- The carriage's back: it joins two guide blocks to a shelf, a gusset and an air cylinder.
- Datum: blocks' mounting plane, shelf's top and the tool disc's axis. x runs along the travel, z up.
- Blocks: 58 long, 48 high, centred at x 83.5, z 25 and 125; M6 threads at 35 x 35, 8 deep. The lower block's upper edge, z 49, is ground parallel to the travel.
- Shelf, below: M6 screws at x 20, 50 and 116; 6 mm dowels standing 10 high at x 5 and 83.5; all 9.5 mm in front of the datum plane.
- Gusset, in front: 22 thick at x 83.5, M6 threads at z 56 and 94.
- Cylinder flange at x 125: M6 screws at z 46 and 104, 6.5 in front.
- A rod anchor 22 wide, at z 75, and the round joint screwed to it, 24 across, reach 2 mm in front of the datum plane and travel at that depth up to x 87; beyond x 120 a cylinder's nose reaches 4 mm, 20 wide there.
- A reducer's flange begins 25 mm in front.
- Loads: 280 N hanging at x 0, 85 mm in front; 483 N along x. The disc's axis must be square to the travel. 500 a year.

Squareness leads. M6 screws in 6.6 mm holes have 0.3 mm of play at 24.7 mm from a block's centre, which lets the plate turn 1.2 mm in 100. So two ledges, 15 x 8 and 3 high, stand on the back and rest on the lower block's ground edge. They are finished in the same set-up as the shelf edge, which makes the two parallel.

The plate is 6061-T6, milled to 130 x 149 x 19. That thickness takes threads in its edges and stays inside the 25 mm. A groove 25 wide and 5 deep clears the anchor by 3 mm in depth and 1.5 at each side, and the nose by 1. Counterbores 6 deep let M6 x 20 screws reach 7 mm into the blocks' 8 mm threads.

One dowel has a round hole and the other a slot along x, so their spacing cannot jam. The gusset's screws are sunk from behind, between the blocks. Some counterbores leave walls of only 1 mm, which I accept.

CAD program (CadQuery, mm):

```python
"""Upright plate. Lies on the face that meets the blocks; y is up in the product."""

import cadquery as cq

TAP_DRILL = {4: 3.3, 5: 4.2, 6: 5, 8: 6.8}
THREAD_DEPTH = {4: 10, 5: 13, 6: 14, 8: 17}  # of blind threads
DRILL_DEPTH = {4: 12.5, 5: 15.5, 6: 17, 8: 21}
CLEARANCE = {4: 4.5, 5: 5.5, 6: 6.6, 8: 9, 10: 11}
COUNTERBORE = {5: 10, 6: 11}
SINK = {5: 5.5, 6: 6.5}  # depth of a counterbore
DISC_T = 15
HUB_H = 49
HUB_GAP = 1  # between the disc's hub and the reducer above it
CAP_H = 14
HOUSING_H = 73
FOOT_T = 13
NOSE_H = CAP_H + HOUSING_H
CAP_Z = DISC_T + HUB_H + HUB_GAP
BODY_Z = CAP_Z + NOSE_H
PLATE_T = 19
SHELF_RIGHT = 125
SHELF_BACK = 85
SHELF_TOP = BODY_Z - FOOT_T
UPRIGHT_LEFT, UPRIGHT_H = -5, 149
UPRIGHT_SCREWS_X, UPRIGHT_DOWELS_X = (20, 50, 116), (5, 83.5)
CHANNEL_W, CHANNEL_DEPTH = 25, 5  # clears the rod's joint and anchor
LEDGE_L, LEDGE_W, LEDGE_H = 15, 8, 3  # two ledges rest on the lower block's ground edge, and so square the disc's axis to the rails
GUSSET_X = 83.5
GUSSET_SCREWS_Z = (56, 94)
DOWEL_D = 6
DOWEL_HOLE = 12
DOWEL_SLOT = 3
DOWEL_SLIP_D = DOWEL_D + 0.03
RAIL_GAUGE = 100
BLOCK_X = 83.5
BLOCK_L = 58
BLOCK_W = 48
BLOCK_HOLES = 35
BLOCK_SINK = 6  # flush heads keep the screws 1 off the floor of the blocks' threads
BEAM_Z = 214
CYLINDER_Y = 95
CYLINDER_HOLES = 33
MOUNT_HOLES = 58


def corners(dx, dy):
    return [(i * dx / 2, j * dy / 2) for i, j in ((-1, -1), (1, -1), (1, 1), (-1, 1))]


RAIL_LINES = (RAIL_GAUGE / 2, -RAIL_GAUGE / 2)
ROD_LINE = BEAM_Z - SHELF_TOP  # above the upright plate's lower edge
UPRIGHT_BLOCK_HOLES = [(BLOCK_X + x, ROD_LINE + line + y) for line in RAIL_LINES for x, y in corners(BLOCK_HOLES, BLOCK_HOLES)]
UPRIGHT_LEDGES = [(BLOCK_X + side * (BLOCK_L - LEDGE_L) / 2, ROD_LINE + RAIL_LINES[1] + (BLOCK_W + LEDGE_W) / 2) for side in (-1, 1)]
UPRIGHT_GUSSET_HOLES = [(z, GUSSET_X) for z in GUSSET_SCREWS_Z]  # (y, x), seen from below
UPRIGHT_DOWEL_SLOT, UPRIGHT_DOWEL_HOLE = [(x, PLATE_T / 2) for x in UPRIGHT_DOWELS_X]
UPRIGHT_MOUNT_HOLES = [(ROD_LINE + side * MOUNT_HOLES / 2, SHELF_BACK - CYLINDER_Y + CYLINDER_HOLES / 2) for side in (-1, 1)]
TOP = cq.Workplane("XY", origin=(0, 0, PLATE_T))
BOTTOM = cq.Workplane("YX")
FRONT = cq.Workplane("XZ")
RIGHT = cq.Workplane("YZ", origin=(SHELF_RIGHT, 0, 0))


def tapped(body, face, points, m):
    """Blind threads, with the tap drill's hole beyond them."""
    return (
        body.copyWorkplane(face)
        .pushPoints(points)
        .cboreHole(TAP_DRILL[m], m, THREAD_DEPTH[m], DRILL_DEPTH[m])
    )


def counterbored(body, face, points, m, sink=None):
    return (
        body.copyWorkplane(face)
        .pushPoints(points)
        .cboreHole(CLEARANCE[m], COUNTERBORE[m], sink or SINK[m])
    )


plate = cq.Workplane("XY", origin=(UPRIGHT_LEFT, 0, 0)).box(
    SHELF_RIGHT - UPRIGHT_LEFT, UPRIGHT_H, PLATE_T, centered=False
)
channel = cq.Workplane("XY", origin=(UPRIGHT_LEFT, ROD_LINE - CHANNEL_W / 2, 0)).box(
    SHELF_RIGHT - UPRIGHT_LEFT, CHANNEL_W, CHANNEL_DEPTH, centered=False
)
ledges = cq.Workplane("XY").pushPoints(UPRIGHT_LEDGES).rect(LEDGE_L, LEDGE_W).extrude(-LEDGE_H)
plate = plate.cut(channel).union(ledges)

plate = counterbored(plate, TOP, UPRIGHT_BLOCK_HOLES, 6, BLOCK_SINK)
plate = counterbored(plate, BOTTOM, UPRIGHT_GUSSET_HOLES, 6)
plate = tapped(plate, FRONT, [(x, PLATE_T / 2) for x in UPRIGHT_SCREWS_X], 6)

# dowel hole with its lead-in, and dowel slot
plate = plate.copyWorkplane(FRONT).pushPoints([UPRIGHT_DOWEL_HOLE]).hole(DOWEL_SLIP_D, DOWEL_HOLE)
plate = plate.edges(
    cq.selectors.NearestToPointSelector((UPRIGHT_DOWEL_HOLE[0], 0, UPRIGHT_DOWEL_HOLE[1]))
).chamfer(0.3)
plate = (
    plate.copyWorkplane(FRONT)
    .pushPoints([UPRIGHT_DOWEL_SLOT])
    .slot2D(DOWEL_SLOT + DOWEL_SLIP_D, DOWEL_SLIP_D)
    .cutBlind(-DOWEL_HOLE)
)

plate = tapped(plate, RIGHT, UPRIGHT_MOUNT_HOLES, 6)

result = plate
```
